- Carries the axle of one driven wheel on a 208 kg greenhouse vehicle, so that the gearbox behind gives torque only.
- Datum: outer face of the 3 mm chassis wall, on the axle's line, outward positive.
- The wall has a 64.4 mm opening. Behind it, the gearbox face lies at −3, with four M8 threads at 45° on a 90 mm circle.
- Two 6205 bearings (25 x 52 x 15) start at −2.5 and at 43. A 32 x 52 x 7 shaft seal follows the outer one.
- The wheel hub begins at 68. From 34 outward the rim leaves 175 mm of diameter free.
- Load: 1,020 N at the tyre's middle, 82 mm out, and 410 N sideways at the ground, 195 mm below.
- Mud and dripping water.
- 80 a year.

The outer bearing takes most: 1,020 x 77/45.5 + 410 x 195/45.5 = 3.5 kN. The case must hold both bearings in line and locate itself in the wall.

I turn it from 6061-T6 bar, drill the flange on the mill and anodise it black against the wet.

- Both seats are 51.99 mm, so the outer rings are a light press fit. A rib between them, bored to 46 mm, gives each ring a shoulder, and side force is held both ways.
- The outer seat runs on to 66 mm. Bearing and seal share one bore, and 2 mm stay free before the hub.
- The body is 70 mm across, which leaves 9 mm round the bearings.
- A 64 mm pilot enters the wall. It ends at −2.5, half a millimetre short of the gearbox.
- The 110 x 10 mm flange has four 9 mm holes, so its bolts clamp case, wall and gearbox together.

CAD program (build123d, mm):

```python
"""Bearing case."""

from functools import cache
from build123d import *

WHEEL_BEARING = (25, 52, 15)
WHEEL_BEARINGS_Z = (-2.5, 43)
WHEEL_TIGHT = 0.01
CASE_FLANGE, CASE_T, CASE_D, CASE_L, CASE_PILOT, CASE_PCD = 110, 10, 70, 66, 64, 90
CLEAR = {2.5: 2.9, 3: 3.4, 4: 4.5, 5: 5.5, 6: 6.6, 8: 9, 12: 13}
LEAD_IN = 0.5
ADD, CUT = Mode.ADD, Mode.SUBTRACT


def rod(d, z0, z1, mode=ADD):
    with Locations((0, 0, (z0 + z1) / 2)):
        Cylinder(d / 2, abs(z1 - z0), mode=mode)


def outline(corners, plane=Plane.XY):
    """A sketch through corners (u, v); a third number chamfers that corner, or rounds it if negative."""
    points = []
    for k, corner in enumerate(corners):
        here = Vector(corner[:2])
        if len(corner) > 2 and corner[2] > 0:
            points += [here + (Vector(corners[n % len(corners)][:2]) - here).normalized() * corner[2] for n in (k - 1, k + 1)]
        else:
            points.append(here)
    if sum(a.cross(b).Z for a, b in zip(points, points[1:] + points[:1])) < 0:
        points.reverse()
    with BuildSketch(plane) as sketch:
        Polygon(*points, align=None)
        for u, v, size in (c for c in corners if len(c) > 2 and c[2] < 0):
            fillet(sketch.vertices().sort_by_distance((u, v, 0))[0], -size)
    return sketch.sketch


def turned(*corners, mode=ADD):
    """Revolves a profile of (radius, z) corners about Z."""
    revolve(outline(corners, Plane.XZ), Axis.Z, mode=mode)


def holes(d, spots, z0, z1):
    with Locations(*spots):
        rod(d, z0, z1, CUT)


def circle_of(pcd, count, start=0):
    return [Rot(0, 0, start + k * 360 / count) * Pos(pcd / 2, 0) for k in range(count)]


@cache
def make_bearing_case():
    (inner, outer), seat, c = WHEEL_BEARINGS_Z, (WHEEL_BEARING[1] - WHEEL_TIGHT) / 2, LEAD_IN
    with BuildPart() as case:
        turned((seat, inner, c), (CASE_PILOT / 2, inner, c), (CASE_PILOT / 2, 0), (CASE_FLANGE / 2, 0, c), (CASE_FLANGE / 2, CASE_T, 1), (CASE_D / 2, CASE_T, -1), (CASE_D / 2, CASE_L, 1), (seat, CASE_L, c),
               (seat, outer), (seat - 3, outer), (seat - 3, inner + WHEEL_BEARING[2]), (seat, inner + WHEEL_BEARING[2]))
        holes(CLEAR[8], circle_of(CASE_PCD, 4, 45), 0, CASE_T)
    return case.part


result = make_bearing_case()
```
